- Job: the turning output of a humanoid's smallest joint drive, which carries a wrist or the head.
- Datum: the face that meets the next link, z toward the gear.
- Next link: 12 mm pilot hole; four M4 screws at 45° and two 4 mm dowels at 0° and 180°, all on a 29 mm circle.
- Encoder ring, 37 mm bore: z = 3 to 6.5.
- Fixed cap: starts at z = 8, and has its own zero dot on its rim at 180°. Its seal, 24 mm bore, lies at z = 8.5 to 11.5.
- Crossed-roller bearing, 20 mm bore: z = 12 to 20, held by an M20 x 0.75 nut behind it.
- Gear cup, 6 mm bore: seats at z = 23 on a 0.2 mm shim. Its four M3 screws, on a 13 mm circle, reach 6.8 mm into this part.
- Load: 35 N m peak torque, and 35 N m of tilt.
- The joint's zero must be visible from outside.
- Six a year.

Torque enters at the gear cup and leaves at the link, so I make one solid piece without a joint between them. It is turned from 7075-T6, because the threads are short and heavily used.

The head is 37 mm across and 7 mm thick, 1 mm clear of the fixed cap. The M4 circle lies outside the 24 mm neck, so those threads run through the full 7 mm. Two dowels take the torque without play: 35,000 / 29 = 1.2 kN each, or 75 MPa on a hole 4 mm deep.

The neck runs in the seal and ends in a shoulder 2 mm high, whose 0.5 mm broken edge leaves a flat 1.5 mm wide to back the bearing's inner ring. Behind the bearing seat come the nut's thread and a short spigot that centres the cup. The M3 threads are 8 mm deep.

A groove 18.8 mm across at z = 18.5 to 20, under the ring's end, gives the nut's thread its run-out. With the thread right against the bearing seat, its last turn could not be cut full, and the nut could jam before it clamps the ring. The groove leaves the ring 6.3 mm of seat, and 1.4 mm of metal outside the M3 threads.

A drilled dot on the rim, ahead of the encoder ring, marks zero. Two chuckings turn everything; a jig guides the holes.

The model, in CadQuery:

```python
"""Small output flange. Its hub carries the bearing's inner ring, the ring nut, and on a spigot the flexspline."""

import cadquery as cq

SLIP = 0.04
BEARING_FIT = 0.01
LEAD_IN = 0.5
DOWEL_LEAD_IN = 0.3
head, head_t, pilot, neck, lip = 37, 7, 12, 24, 4
bore, width = 20, 8  # the bearing's
hub_out = 3
cup_bore = 6
out_m, out_n, out_circle, out_start, dowel = 4, 4, 29, 45, 4
flex_m, flex_pitch, flex_n, flex_circle, flex_length = 3, 0.5, 4, 13, 10
SPIGOT = 2
CUP_BOSS = 3
SHIM_T = 0.2
ZERO_MARK = (1.5, 0.8)
NUT_RELIEF = (1.5, 0.6)  # width and depth of the groove under the bearing's end, where the nut's thread runs out

bearing_z = head_t + 1 + lip
nut_z = bearing_z + width
hub_z = nut_z + hub_out - SHIM_T
end_z = hub_z + CUP_BOSS - 0.5

pilot_r = (pilot - SLIP) / 2
seat_r = (bore + BEARING_FIT) / 2
relief_r = bore / 2 - NUT_RELIEF[1]
relief_z = nut_z - NUT_RELIEF[0]
spigot_r = (cup_bore - BEARING_FIT) / 2
c = LEAD_IN
groove_c = NUT_RELIEF[1] / 3

# Half the section, its outside corners broken
flange = (
    cq.Workplane("XZ")
    .polyline([
        (0, -SPIGOT),
        (pilot_r - c, -SPIGOT), (pilot_r, -SPIGOT + c),
        (pilot_r, 0),
        (head / 2 - c, 0), (head / 2, c),
        (head / 2, head_t - c), (head / 2 - c, head_t),
        (neck / 2, head_t),
        (neck / 2, bearing_z - c), (neck / 2 - c, bearing_z),
        (seat_r, bearing_z),
        (seat_r, relief_z - groove_c), (seat_r - groove_c, relief_z),
        (relief_r, relief_z),
        (relief_r, nut_z),
        (bore / 2 - groove_c, nut_z), (bore / 2, nut_z + groove_c),
        (bore / 2, hub_z - c), (bore / 2 - c, hub_z),
        (spigot_r, hub_z),
        (spigot_r, end_z - c), (spigot_r - c, end_z),
        (0, end_z),
    ])
    .close()
    .revolve(360, (0, 0, 0), (0, 1, 0))
)

# Output screws
flange = (
    flange.copyWorkplane(cq.Workplane("XY", origin=(0, 0, head_t)))
    .polarArray(out_circle / 2, out_start, 360, out_n)
    .hole(out_m, head_t)
)

# Two dowels lie opposite each other on a bolt circle. Reamed, with a lead-in.
flange = (
    flange.copyWorkplane(cq.Workplane(cq.Plane((0, 0, 0), (1, 0, 0), (0, 0, -1))))
    .pushPoints([(out_circle / 2, 0), (-out_circle / 2, 0)])
    .cskHole(dowel, dowel + 2 * DOWEL_LEAD_IN, 90, dowel)
)

# Blind threads, with the tap drill's run-out under them
thread = flex_length - 2
flange = (
    flange.copyWorkplane(cq.Workplane("XY", origin=(0, 0, hub_z)))
    .polarArray(flex_circle / 2, 0, 360, flex_n)
    .hole(flex_m, thread)
    .polarArray(flex_circle / 2, 0, 360, flex_n)
    .hole(flex_m - flex_pitch, thread + 2 * flex_pitch)
)

# The marks on flange and cap line up when the robot stands upright
zero_mark = (
    cq.Workplane("YZ", origin=(-head / 2, 0, 1.8))
    .circle(ZERO_MARK[0] / 2)
    .extrude(ZERO_MARK[1], both=True)
)

result = flange.cut(zero_mark)
```
